- Job: hold a NEMA 17 stepper, whose shaft is a lead screw, on a flat aluminium plate 8 mm thick (two a rover) or 4 mm thick (two more).
- Motor face: 42.3 mm square, a 22 mm pilot 2 mm high, four M3 threads on a 31 mm square.
- The screw's axis runs parallel to the plate, 24 mm above it.
- Worst load: a suspended carrier drops back onto the screw's nut and pulls the motor against its seat with about 1,640 N. The other pair sees 120 N.
- Room: 44 mm wide, centred on the screw, and 40 mm along it from the motor's face.
- Sheltered, but damp and salty air.
- 120 a year.

The drop decides this part. It pulls along the screw, 24 mm off the plate, and tries to tip the bracket. The weakest place is the foot at its two screw holes, where 42 - 9 = 33 mm of width remain. With 5 mm of thickness the stress is 1,640 x 21.5 / 137.5 = 256 MPa. S355 bears that with a factor of 1.4.

A bright steel angle, 45 x 30 x 5 mm, already has the right shape, so it is only sawn to 42 mm and drilled. The 45 mm leg takes the motor, and its edge ends almost level with the motor's. A 22.1 mm hole centres the pilot, and four 3.4 mm holes take the M3 screws.

The 30 mm leg lies on the plate, with two 4.5 mm holes 24 mm apart and 20 mm from the motor's face, where a driver reaches them past the motor's screws. Powder coating keeps rust off. The 22.1 mm hole is plugged meanwhile, as a coat of only 0.06 mm on its wall would leave 21.98 mm, too tight for the pilot; its bare wall is greased when the motor goes in. The lightly loaded pair uses the same piece, which saves a second drawing.

The part in build123d (millimetres):

```python
"""Motor angle. The stepper stands on z = 0 with its screw along +z; the foot lies on y = -SCREW_HEIGHT."""

from build123d import *

CLEAR = {3: 3.4, 4: 4.5, 5: 5.5, 6: 6.6, 8: 9}
STEPPER_HOLES = 31
STEPPER_PILOT = 22
SCREW_HEIGHT = 24
ANGLE_SIZE, ANGLE_T, ANGLE_W, ANGLE_SCREW_AT = (30, 45), 5, 42, (12, 20)  # bright, sharp-cornered steel angle; two of a rover's four take the carrier's drop
TOP = (Align.CENTER, Align.CENTER, Align.MAX)
Y = Vector(0, 1, 0)
SIDES = (-1, 1)
CORNERS = [(sx, sy) for sx in SIDES for sy in SIDES]


def facing(points, normal, x_dir=None):
    """Places on a face, their z pointing out of it."""
    return [Plane(origin=p, x_dir=x_dir, z_dir=normal).location for p in points]


def four(a, b, z=0):
    return [(i * a, j * b, z) for i, j in CORNERS]


def drill(places, d, depth):
    with Locations(*places):
        Cylinder(d / 2, depth, align=TOP, mode=Mode.SUBTRACT)


foot, face = ANGLE_SIZE
with BuildPart() as angle:
    with BuildSketch(Plane.YZ):
        with Locations((-SCREW_HEIGHT, 0)):
            Rectangle(face, ANGLE_T, align=Align.MIN)
            Rectangle(ANGLE_T, foot, align=Align.MIN)
    extrude(amount=ANGLE_W / 2, both=True)
    drill([(0, 0, ANGLE_T)], STEPPER_PILOT + 0.1, ANGLE_T)
    drill(four(STEPPER_HOLES / 2, STEPPER_HOLES / 2, ANGLE_T), CLEAR[3], ANGLE_T)
    drill(facing([(s * ANGLE_SCREW_AT[0], ANGLE_T - SCREW_HEIGHT, ANGLE_SCREW_AT[1]) for s in SIDES], Y), CLEAR[4], ANGLE_T)

result = angle.part
```
